Holds motor, front bearing and end plate of a robot's wrist joint in line with its reducer. 1,800 a year. Datum: rear face of the reducer's brim, z = 0, positive toward the motor.
- Reducer: brim bore Ø56; the diaphragm behind it ends at z = −2.1 and needs 0.9 free. Its flexing sleeve has a bore of 35.4. Eight M3 on Ø64 (22.5°, then every 45°) reach 5 past z = 0; Ø3 dowel at 180°.
- Front bearing 25 × 32 × 4 from z = −14, then a wave washer of 46 N, 1.5 high.
- Shaft seal 28 × 35 × 4 from z = 0.
- Stator Ø50, z = 9 to 19, with a key slot at 180°, 3.1 wide and 0.8 deep; windings Ø47.6, z = 5 to 23.
- End plate at z = 26: spigot Ø49.99 × 2.5, six M2 on Ø54 (30°, then every 60°), Ø2 dowel at 240°.
- Housing bore Ø70.4; a Ø4.5 cable passes beside the stator.
- Torque: 34 N·m through the clamped brim, 0.8 from the motor.

What matters is that the bearing runs true to the reducer. I turn the carrier from 6061-T6 bar and cut the pilot and the bearing seat in one chucking. The pilot is 0.01 mm larger than the brim's bore, a light press fit.

The bearing sits at the end of a snout that reaches into the reducer. Between a 32 mm bearing and a 35.4 mm sleeve there is room for 1.2 mm of wall and 0.5 mm of air. That wall is the part's weak spot in handling.

The flange is 5.5 mm thick, so the M3 screws get their 5 mm of thread and clamp the brim; 34 N·m makes 133 N at each.

Round the stator the wall is 4 mm, just enough for M2 threads in its end. The outside is then Ø58 and leaves 6.2 mm for the cable. The stator is bonded, because a shrink fit would open the bore that centres the end plate. A radial M3 set screw keys it.

CAD program (FreeCAD, mm):

```python
"""Small motor carrier. The brief's z = 0, the rear face of the reducer's brim, lies at z = -13 here."""

import math

import FreeCAD as App
import Part
from FreeCAD import Vector

PITCH = {2: 0.4, 2.5: 0.45, 3: 0.5, 4: 0.7, 6: 1, 8: 1.25}
PILOT_GRIP = 0.01  # a carrier's pilot is this much larger than the bore of the flexspline's brim
DOWEL_GRIP = 0.02  # a seat is this much smaller than a dowel that nothing else keeps in
EDGE = 0.5  # lead-in chamfer
DRILL_POINT = 118
DIAPHRAGM, DIAPHRAGM_ROOM = 0.4, 0.9  # of a flexspline, and the gap in which it flexes


def around(count, start=0):
    return [start + 360 * k / count for k in range(count)]


def tan(degrees):
    return math.tan(math.radians(degrees))


class Joint:
    """The sizes of a joint module, large then small. Its z runs along the axis toward the cap, from the axis of the port, which points along x."""

    def __init__(self, name):
        def pick(large, small):
            return large if name == "Large" else small

        self.screw = pick(4, 3)  # carries the joint's load
        self.light_screw = pick(3, 2)  # holds the motor and brake together
        self.dowel = pick(4, 3)

        # Strain wave reducer of the hat type with its crossed roller bearing, size 25 or 14
        self.reducer_d = pick(110, 70)
        self.spline_back = pick(-42, -30)
        self.ring_back, self.brim_back = pick((-19.5, -16.5), (-15.5, -13))
        self.brim_bore = pick(90, 56)
        self.pilot_face = self.ring_back + DIAPHRAGM + DIAPHRAGM_ROOM
        self.fixing_circle, self.fixing_angles = pick((102, around(12, 15)), (64, around(8, 22.5)))
        self.clock_angle = 180  # one dowel through carrier, reducer and housing
        self.cam_hub = 3

        # Frameless motor, its carrier and its shaft
        self.stator_d = pick(80, 50)
        self.stack_start, self.stack_end = pick((-5, 15), (-4, 6))
        self.key_angle = 180  # a set screw keys the stator, and backs up its bond
        self.key_z = (self.stack_start + self.stack_end) / 2
        self.winding_d = pick(76, 47.6)
        self.carrier_d, self.carrier_flange, self.carrier_floor, self.carrier_end = pick((92, -7, -11, 23), (58, -7.5, -9, 13))
        self.bearing = pick((35, 47, 7), (25, 32, 4))  # 6807, 6705: bore, outside, width
        self.bearing_lip_d = pick(43.5, 30)
        self.seal = pick((40, 50, 5), (28, 35, 4))  # behind the front bearing, on the shaft's collar
        self.seal_z = self.carrier_floor - self.seal[2]
        self.front_bearing = self.spline_back + self.cam_hub  # next to the cam, which it centres; it floats under the wave washer
        self.front_shoulder = self.front_bearing + self.bearing[2]
        self.snout_d, self.snout_end = pick(54, 34.4), self.front_bearing - 0.5
        self.washer_room = pick(1.8, 1.5)

        # End plate, brake, encoders and board, one above the other
        self.plate_top = pick(28, 17)
        self.plate_circle, self.plate_angles, self.plate_screw_length = pick((86, around(6, 30), 10), (54, around(6, 30), 8))
        self.plate_dowel_angle, self.plate_dowel_length = 240, pick(10, 8)
        self.plate_dowel_room = pick(4, 3)  # a blind hole in the end plate, which shuts the dowel in


SMALL = Joint("Small")


def circle_of(d, angles, z):
    """Places on a pitch circle; their z points up."""
    return [App.Placement(Vector(0, 0, 0), App.Rotation(Vector(0, 0, 1), a))
            * App.Placement(Vector(d / 2, 0, z), App.Rotation()) for a in angles]


def radially(r, angles, z):
    """Places on a cylinder; their z points outward."""
    return [App.Placement(Vector(0, 0, 0), App.Rotation(Vector(0, 0, 1), a))
            * App.Placement(Vector(r, 0, z), App.Rotation(Vector(0, 1, 0), 90)) for a in angles]


def stepped(start, *steps, bore=False, edge=EDGE):
    """The (r, z) outline of a stepped shaft or bore; each step is (diameter, z at which it ends). Outer corners are chamfered."""
    out, points = -1 if bore else 1, []
    for k, (d, end) in enumerate(steps):
        r, ends = d / 2, []
        for other in (k - 1, k + 1):
            rise = out * (d - steps[other][0]) / 2 if 0 <= other < len(steps) else math.inf
            ends.append(max(0, min(edge, rise if rise < 0.35 else round(rise / 3, 1))))
        points += [(r - out * ends[0], start), (r, start + ends[0]), (r, end - ends[1]), (r - out * ends[1], end)]
        start = end
    return list(dict.fromkeys((round(r, 4), round(z, 4)) for r, z in points))


def half_section(outside, inside=()):
    """The face that is revolved about z; without an inside it reaches the axis."""
    inside = list(inside) or [(0, outside[0][1]), (0, outside[-1][1])]
    points = [Vector(r, 0, z) for r, z in dict.fromkeys([*outside, *inside[::-1]])]
    return Part.Face(Part.makePolygon(points + points[:1]))


def revolved(section):
    return section.revolve(Vector(0, 0, 0), Vector(0, 0, 1), 360)


def drill_depth(thread, depth):
    return depth + 3 * PITCH[thread]


def plain_hole(r, depth):
    """A hole from z = 0 down."""
    return Part.makeCylinder(r, depth, Vector(0, 0, 0), Vector(0, 0, -1))


def blind_hole(d, depth, pilot_d, pilot_depth):
    """A hole from z = 0 down, with its pilot hole and the drill's point."""
    tip = pilot_depth + pilot_d / 2 / tan(DRILL_POINT / 2)
    return revolved(half_section([(0, -tip), (pilot_d / 2, -pilot_depth), (pilot_d / 2, -depth), (d / 2, -depth), (d / 2, 1)]))


def tapped_hole(thread, depth):
    return blind_hole(thread, depth, thread - PITCH[thread], drill_depth(thread, depth))


def reamed_hole(d, depth):
    return blind_hole(d, depth, d - 0.2, depth + 1)


def placed(shape, places):
    return [shape.transformed(place.toMatrix()) for place in places]


def carrier_outlines(j):
    return (stepped(j.snout_end, (j.snout_d, j.pilot_face), (j.brim_bore + PILOT_GRIP, j.brim_back), (j.reducer_d - 0.6, j.carrier_flange), (j.carrier_d, j.carrier_end), edge=0.3),
            stepped(j.snout_end, (j.bearing[1], j.front_shoulder + j.washer_room), (j.bearing_lip_d, j.seal_z), (j.seal[1], j.carrier_floor),
                    (j.winding_d + 0.8, j.stack_start), (j.stator_d, j.carrier_end), bore=True, edge=0.3))


def plate_thread_depth(j):
    return j.plate_screw_length - (j.plate_top - j.carrier_end) + 1


def plate_dowel_depth(j):
    return j.plate_dowel_length - j.plate_dowel_room + 0.5


j = SMALL

carrier = revolved(half_section(*carrier_outlines(j)))

holes = placed(plain_hole(j.screw / 2, j.carrier_flange - j.brim_back),
               circle_of(j.fixing_circle, j.fixing_angles, j.carrier_flange))
holes += placed(plain_hole((j.dowel - DOWEL_GRIP) / 2, j.carrier_flange - j.brim_back),
                circle_of(j.fixing_circle, [j.clock_angle], j.carrier_flange))
holes += placed(tapped_hole(j.light_screw, plate_thread_depth(j)),
                circle_of(j.plate_circle, j.plate_angles, j.carrier_end))
holes += placed(reamed_hole(j.light_screw, plate_dowel_depth(j)),
                circle_of(j.plate_circle, [j.plate_dowel_angle], j.carrier_end))
holes += placed(plain_hole(j.screw / 2, (j.carrier_d - j.stator_d) / 2 + 1),
                radially(j.carrier_d / 2, [j.key_angle], j.key_z))

result = carrier.cut(holes)
Part.show(result)
```
